- Carries the load of one elbow screw into the plastic forearm shell of an arm prosthesis.
- Datum: the elbow yoke's flat side face, on the screw's axis.
- Yoke: M4 thread right through a cheek 5.9 mm thick. The elbow housing turns 0.1 mm behind it, so the screw must not come through. The screw is an M4 x 10 countersunk one, head 9 mm across.
- Shell: printed nylon lying on the same face, 4.7 to 5.1 mm thick on the screws' axes, with a skin that curves away from there; a round hole can be any size up to about 15 mm. The screw should end about level with the skin.
- Load: two screws per side, 39.7 mm apart, share 25 N m, so 630 N across each.
- Sweat and daily wear, -5 to 45 °C.
- 2,400 a year.

A bare 4 mm screw would press the nylon with 630 / (4 × 4.5) = 35 MPa, and its conical head would wedge the hole open as the plastic creeps. A 12 mm bush brings that down to 630 / (12 × 4.5) = 12 MPa and lets the screw clamp metal on metal.

It is round all over, so it is turned from 6061-T6 bar and anodised against sweat. The height of 4.5 mm stays just under the skin on the screws' axes and leaves 5.5 mm of the screw in the yoke, 0.4 mm short of the cheek's inner face. Where the skin curves away, the rim stands out by up to about 1 mm. Only 3.5 mm of it bear on the nylon there, which makes up to 630 / (12 × 3.5) = 15 MPa, still less than half of the bare screw's. The bore is 4.5 mm, with a 9 mm countersink that sinks the head flush. Bevels of 0.3 mm on the outer edges lead it into its glued hole.

The model, in build123d:

```python
"""Yoke bush."""

import math
from build123d import *

PLAN = Plane.XZ
CLEAR = {2: 2.3, 3: 3.3, 4: 4.5}
SUNK = {2: 4.5, 3: 6.7, 4: 9}  # ISO 10642 heads
YOKE_BUSH, BUSH_BEVEL = (12, 4.5), 0.3  # the lock's 50 N m put 630 N on each, which is 12 MPa in the shell, and up to 15 where its skin curves away


def outline(*corners):
    """A face with these corners, (u, v) or (u, v, radius)."""
    points, runs = [Vector(*c[:2]) for c in corners], []
    for k, corner in enumerate(corners):
        p, radius = points[k], corner[2] if len(corner) > 2 else 0
        a, b = (points[k - 1] - p).normalized(), (points[(k + 1) % len(points)] - p).normalized()
        half = math.radians(a.get_angle(b)) / 2
        runs.append((p + a * (radius / math.tan(half)), p + (a + b).normalized() * (radius / math.sin(half) - radius), p + b * (radius / math.tan(half))) if radius else (p,))
    return closed(runs)


def closed(runs):
    """The face inside arcs (three points) and corners (one), joined by straight lines."""
    edges = []
    for run, after in zip(runs, runs[1:] + runs[:1]):
        edges += [Edge.make_three_point_arc(*run)] if len(run) == 3 else []
        edges += [Edge.make_line(run[-1], after[0])] if (after[0] - run[-1]).length > 1e-6 else []
    face = Face(Wire(edges))
    return face if face.normal_at().Z > 0 else -face


r, high, bevel, bore, mouth = YOKE_BUSH[0] / 2, YOKE_BUSH[1], BUSH_BEVEL, CLEAR[4] / 2, SUNK[4] / 2
with BuildPart() as bush:
    revolve(PLAN * outline((bore, 0), (r - bevel, 0), (r, bevel), (r, high - bevel), (r - bevel, high), (mouth, high), (bore, high - mouth + bore)), Axis.Z)

result = bush.part
```
